This shaft joins a gesturing robot arm to its shoulder. Datum: the face on which the arm is screwed; "in" is toward the body.

- Arm: a floor 3 mm thick with a 24.15 bore and four 3.4 holes on a 38 circle. Its hand is 218 from the axis, within visitors' reach.
- Bearing: 25 x 37 x 10, from 5.5 to 15.5 in, kept on by a 25 mm circlip.
- Slip clutch: it grips a web of this shaft between two linings, 18 across, at 7.1 in and 3 out. Its stem is 10.96 thick, its inner flange 18.
- A fixed 6 mm pin, 24.4 from the axis, reaches to 0.8 in. It must stop the arm 33° each side of plumb.
- Opposite the pin, a 4 x 2 magnet at a radius of 22 faces a switch on the inner side.

The clutch slips at 2.1 N·m. Indoors; 2,000 a year.

Nearly everything here is round and on one axis, so I turn it from 6061-T6 and add the rest in a jig.

The bearing's seat is 25.01 for a press fit, with a shoulder on the arm's side and a circlip groove at the other end. Inside, a 19 bore takes the clutch's flange and ends at a web 10.1 thick, whose two faces carry the linings; the stem runs in its 11.02 bore. Under the circlip groove 2.45 of wall is left.

A flange, 50 across and 3.8 thick, has four M3 threads for the arm, and a 24 pilot centres it. The stop is a curved notch in the flange's rim, 6.35 wide, reaching 33° each way. At 2.1 N·m the pin presses with 2.1/0.0244 = 86 N on 3 of the flange's thickness and 3.6 of its rim, about 8 MPa. The clutch limits only the drive, though: a visitor who pushes the arm against its stop loads the pin directly. With 100 N at the hand that is 100 x 0.218/0.0244 = 893 N, about 83 MPa, under a third of the alloy's yield of some 275. Across from it a 4.1 hole takes the bonded magnet.

CAD program (FreeCAD, mm):

```python
"""Shoulder shaft."""

import math
import FreeCAD as App
import Part
from FreeCAD import Vector

WALL = 3  # large mouldings
BOND = 0.1  # play of a round seat that is bonded
SPLINE_TOP = 15.4
SPLINE_GRIP = 3.4
CLUTCH_FLANGE = (18, 2.6)
CLUTCH_SHOULDER = 9.1
CLUTCH_STEM = 11
LINING = (11.2, 18, 1)
INDEX_MAGNET = (4, 2)
INDEX_MAGNET_R = 22
SHOULDER_SERVO_X = 134.7
ARM_BEARING_X = 151
ARM_FLANGE_X = 166.5
ARM_BEARING, ARM_CLIP_GROOVE = (25, 37, 10), (23.9, 1.3)  # 3805, whose two rows take the arm's tilt; DIN 471 25 x 1.2
ARM_FLANGE, ARM_FLANGE_T, ARM_PCD, ARM_PILOT = 50, 3.8, 38, 24
NOTCH_R = 24
NOTCH_W = 6.35
NOTCH_ANGLE = 33


def sin(degrees):
    return math.sin(math.radians(degrees))


def cos(degrees):
    return math.cos(math.radians(degrees))


def circle_of(d, count, first=0):
    return [(d / 2 * cos(first + 360 * k / count), d / 2 * sin(first + 360 * k / count)) for k in range(count)]


ARM_FLANGE_SCREWS = circle_of(ARM_PCD, 4, 45)


def drilled(points, d):
    return [Part.makeCylinder(d / 2, 40, Vector(x, y, -10)) for x, y in points]


def turned(points):
    outline = Part.makePolygon([Vector(x, 0, z) for x, z in [*points, points[0]]])
    return Part.Face(outline).revolve(Vector(0, 0, 0), Vector(0, 0, 1), 360)


SPLINE_SEAT = SPLINE_TOP - SPLINE_GRIP
SHAFT_MOUTH, SHAFT_SEAT = SHOULDER_SERVO_X + SPLINE_SEAT - ARM_FLANGE_X, ARM_BEARING_X - ARM_FLANGE_X  # where the clutch hub and the bearing begin, from the arm's flange
CLUTCH_FACE, CLUTCH_BACK = CLUTCH_SHOULDER + CLUTCH_FLANGE[1], WALL - SHAFT_MOUTH


def shaft_profile():
    """Its three runs: from the servo's end to the flange, from there to the pilot, and the bore for the clutch; z = 0 is the face that the arm is screwed to."""
    start, shoulder, end, r = SHAFT_SEAT - 2.9, SHAFT_SEAT + ARM_BEARING[2], SHAFT_MOUTH + CLUTCH_BACK, ARM_BEARING[0] / 2
    face, bore, room = SHAFT_MOUTH + CLUTCH_FACE + LINING[2], CLUTCH_STEM / 2 + 0.01, CLUTCH_FLANGE[0] / 2 + 0.5
    return ([(r - 0.5, start), (r - 0.03, start + 0.5), (r - 0.03, SHAFT_SEAT - 1), (r + 0.005, SHAFT_SEAT - 0.5), (r + 0.005, shoulder), (r + 1.5, shoulder), (r + 1.5, -ARM_FLANGE_T), (ARM_FLANGE / 2, -ARM_FLANGE_T)],
            [(ARM_FLANGE / 2, 0), (ARM_PILOT / 2, 0), (ARM_PILOT / 2, end - 0.5), (ARM_PILOT / 2 - 0.5, end)],
            [(room + 0.5, start), (room, start + 0.5), (room, face), (bore + 0.3, face), (bore, face + 0.3), (bore, end)])


def notch_arc(r):
    return [Vector(r * sin(a), r * cos(a), 0) for a in (-NOTCH_ANGLE, 0, NOTCH_ANGLE)]


def notch():
    """An arc-shaped slot with round ends, through the flange."""
    far, near = notch_arc(NOTCH_R + NOTCH_W / 2), notch_arc(NOTCH_R - NOTCH_W / 2)
    tip_x = NOTCH_R * sin(NOTCH_ANGLE) + NOTCH_W / 2 * cos(NOTCH_ANGLE)
    tip_y = NOTCH_R * cos(NOTCH_ANGLE) - NOTCH_W / 2 * sin(NOTCH_ANGLE)
    arcs = [Part.Arc(*far),
            Part.Arc(far[2], Vector(tip_x, tip_y, 0), near[2]),
            Part.Arc(*near[::-1]),
            Part.Arc(near[0], Vector(-tip_x, tip_y, 0), far[0])]
    return Part.Face(Part.Wire([arc.toShape() for arc in arcs])).extrude(Vector(0, 0, -ARM_FLANGE_T))


def tube(bore, outside, length, z=0):
    return turned([(bore / 2, z), (outside / 2, z), (outside / 2, z + length), (bore / 2, z + length)])


(inner, outer, bore), (groove, width) = shaft_profile(), ARM_CLIP_GROOVE
shaft = turned([*inner, *outer, *bore[::-1]])
shaft = shaft.cut([tube(groove, ARM_FLANGE, width, SHAFT_SEAT - width), *drilled(ARM_FLANGE_SCREWS, 3), *drilled([(0, -INDEX_MAGNET_R)], INDEX_MAGNET[0] + BOND)])
shaft = shaft.cut(notch())

result = shaft.removeSplitter()
Part.show(result)
```
